- Job: a cross plate near the stern of an underwater drone. It cradles the rear of the electronics hull and guides two battery packs.
- Datum: centre line and middle plane of the vehicle.
- Hull: a boss of 99.6 mm diameter, 10 mm long, centred 32 mm up. It must lift out upward.
- Packs: 76 mm diameter, axes 50 mm to each side and 80 mm down. They slide through from aft. A small plate behind them needs two M5 threads on the centre line, 72 and 88 mm down.
- Side plates: inner faces 195 mm apart, with M5 screws at heights 92, -20 and -111 mm.
- Top face at height 114 mm: M5 screws 58 mm and M4 screws 72 mm to each side.
- Load: about 100 N at a 2 g jerk.
- Sea water, beside anodised aluminium.
- 60 a year.

The load is small, so threads and corrosion settle the material. Acetal takes up little water, holds a tapped thread and makes no galvanic cell with the hull. I route the plate from 10 mm sheet, as thick as the boss is long, and drill the edge holes in a jig. An M5 thread in the edge then has 2.5 mm of material on each side.

The cradle is a 100 mm half-round that runs out through the top as a slot, so the hull drops in from above. The pack holes are 76.5 mm, which leaves 0.25 mm all round for sliding. The thinnest web, below a pack, is 7.75 mm. Between the packs stand 23.5 mm, enough for the two M5 threads. Each arm beside the slot has a 25 x 90 mm window, with legs of 11 mm or more, and a smaller window lies above the packs' threads.

CAD program (build123d, mm):

```python
"""Stern bulkhead. Heights run along y from the vehicle's middle plane, and z runs forward from the plate's aft face."""

from build123d import *

PITCH = {3: 0.5, 4: 0.7, 5: 0.8, 6: 1.0, 8: 1.25, 10: 1.5, 16: 1.5}
RUN_OUT = 3  # pitches drilled beyond a blind thread
CHEEK_IN = 97.5
CHEEK_TOP = 114
BULKHEAD_T = 10
BULKHEAD_LOW = -126
BULKHEAD_SCREW_Z, BULKHEAD_DOWEL_Z, DOWEL = (92, -20, -111), 36, 5  # the dowels are for a similar plate at the bow; this one has none
YOKE_SCREW_X = 58
COVER_SCREW_X = 72
HULL_Z = 32
HULL_BOSS = (100, BULKHEAD_T)
PACK_X = 50
PACK_Z = -80
PACK_D = 76
DOWN = (Align.CENTER, Align.CENTER, Align.MAX)
SIDES = (1, -1)  # right, left


def spot(at, way):
    """A place on a face, with z along its outward normal."""
    return Plane(origin=at, z_dir=way).location


def window(u0, u1, v0, v1, radius):
    with Locations(((u0 + u1) / 2, (v0 + v1) / 2)):
        RectangleRounded(abs(u1 - u0), abs(v1 - v0), radius, mode=Mode.SUBTRACT)


def drilled(d, depth):
    Cylinder(d / 2, depth, align=DOWN, mode=Mode.SUBTRACT)


def tapped(d, depth):
    """A blind thread, with its core hole running on."""
    drilled(d, depth)
    drilled(round(d - PITCH[d], 1), depth + RUN_OUT * PITCH[d])


pack_hole = PACK_D + 0.5
keeper = True

with BuildPart() as plate:
    with BuildSketch():
        with Locations((0, (CHEEK_TOP + BULKHEAD_LOW) / 2)):
            RectangleRounded(2 * CHEEK_IN, CHEEK_TOP - BULKHEAD_LOW, 4)
        with Locations((0, HULL_Z)):
            Circle(HULL_BOSS[0] / 2, mode=Mode.SUBTRACT)
            Rectangle(HULL_BOSS[0], CHEEK_TOP, align=(Align.CENTER, Align.MIN), mode=Mode.SUBTRACT)
        with Locations(*[(s * PACK_X, PACK_Z) for s in SIDES]):
            Circle(pack_hole / 2, mode=Mode.SUBTRACT)
        for s in SIDES:
            window(s * 61, s * 86, -10, 80, 9)
        window(-18, 18, -52 if keeper else -116, -30, 10)
    extrude(amount=BULKHEAD_T)
    for s in SIDES:
        with Locations(*[spot((s * CHEEK_IN, z, BULKHEAD_T / 2), (s, 0, 0)) for z in BULKHEAD_SCREW_Z]):
            tapped(5, 13)
        with Locations(spot((s * COVER_SCREW_X, CHEEK_TOP, BULKHEAD_T / 2), (0, 1, 0))):
            tapped(4, 11)
        with Locations(spot((s * YOKE_SCREW_X, CHEEK_TOP, BULKHEAD_T / 2), (0, 1, 0))):
            tapped(5, 15)
    if keeper:
        with Locations(*[(0, PACK_Z + k * 8, BULKHEAD_T) for k in SIDES]):
            drilled(5, BULKHEAD_T)  # M5
    else:
        with Locations(*[spot((s * CHEEK_IN, BULKHEAD_DOWEL_Z, BULKHEAD_T / 2), (s, 0, 0)) for s in SIDES]):
            drilled(DOWEL, 12)  # into the window, so that it can be driven out

result = plate.part
```
